A projection lens has its glass in stacked round cells, 299.92 mm across, inside a two-part barrel. This is the upper part, and it must keep the cells on one axis with those below. Measured up from the joint, the lower part offers a 400 mm H6 recess, 6 mm deep, with six M8 threads on a 372 mm circle, the first at 30°. When this part is lowered on, one cell already stands in the lower part and reaches 229 mm above the joint, with a square top edge. The cells' top ends at 485.5 mm; a cap, held by three M6 screws on a 320 mm circle, must press on the cells only. Screw heads outside the joint leave a circle of 428 mm free. The air stays at 23 ±0.1 °C. We build 120 lenses a year.

The part needs a true, stable bore more than strength. Grey iron is stiff, casts near to shape and hones well, so the barrel is sand-cast flange up, stress-relieved and turned all over.

The bore is honed to 300 mm, which gives the cells 0.08 mm of play. The flange is 400 mm across and 16 mm thick. Its rim is ground to fit the recess with about 0.03 mm of play, and so puts both bores on one axis. Six 9 mm holes take the screws.

Above the flange the wall is 20 mm thick. That leaves 7 mm of iron on each side of the cap's M6 threads. The barrel ends at 485 mm, 0.5 mm below the cells, so the cap cannot rest on it. A 1 mm lead-in at the top guides the last cell in.

The foot of the bore has the same lead-in as the top, 1 mm wide and 3 mm high. It must come down over the standing cell's square edge with 0.04 mm of play on each side; a square foot could catch and score the cell. The rim's lower edge has a 1 mm chamfer. A square one would ride on the small radius that the tool leaves in the recess's corner, so that the flange would not seat.

The part in OpenSCAD (millimetres):

```openscad
// Upper barrel.

$fn = 96;
TURNED_FN = 360;
eps = 0.01;

CLEAR_M8 = 9;

LEAD_IN = 1;
PEDESTAL_BEAM = [200, 120, 8];
PAD_THICK = 20;
PEDESTAL_TOP = PAD_THICK + PEDESTAL_BEAM[1];
ISOLATOR_Z = PEDESTAL_TOP + PAD_THICK;
ISOLATOR_HEIGHT = 150;
BED_SIZE = [1150, 1280, 130];
BED_Z = ISOLATOR_Z + ISOLATOR_HEIGHT;
BED_TOP = BED_Z + BED_SIZE[2];
COLUMN_HEIGHT = 560;
LENS_PLATE_SIZE = [1150, 1280, 120];
LENS_PLATE_Z = BED_TOP + COLUMN_HEIGHT;
LENS_PLATE_TOP = LENS_PLATE_Z + LENS_PLATE_SIZE[2];
BARREL = 340;
BARREL_BORE = 300;
CELL_Z = 870;
CELL_HEIGHT = 256.5;
CELLS = 3;
LENS_TOP = CELL_Z + CELLS * CELL_HEIGHT;
STACK_PROUD = 0.5;  // the cap bears on the cells, not on the barrel
BARREL_BOLTS = ring(372, 6, 30);
CAP_BOLTS = ring(320, 3);
BARREL_PILOT = 400;
PILOT_FLOOR = 34;
PILOT_PLAY = 0.03;

height = LENS_TOP - STACK_PROUD - LENS_PLATE_TOP - PILOT_FLOOR;
wall = BARREL / 2;
room = BARREL_BORE / 2;
flange = 16;
cap_bolt_depth = 18;

function ring(diameter, count, start = 0) =
    [for (k = [0 : count - 1])
        let (a = start + 360 * k / count)
        diameter / 2 * [cos(a), sin(a)]];

module drill(diameter, start, end, at) {
    for (p = at)
        translate([p[0], p[1], start])
            cylinder(d = diameter, h = end - start);
}

module upper_barrel_section() {
    pilot = (BARREL_PILOT - PILOT_PLAY) / 2;
    polygon([
        [pilot - LEAD_IN, 0], [pilot, LEAD_IN],  // clears the radius in the recess's corner
        [pilot, flange], [wall, flange], [wall, height],
        [room + LEAD_IN, height], [room, height - 3], [room, 3], [room + LEAD_IN, 0]
    ]);
}

difference() {
    rotate_extrude($fn = TURNED_FN) upper_barrel_section();
    drill(CLEAR_M8, -eps, flange + eps, BARREL_BOLTS);
    drill(6, height - cap_bolt_depth, height + eps, CAP_BOLTS);
}
```
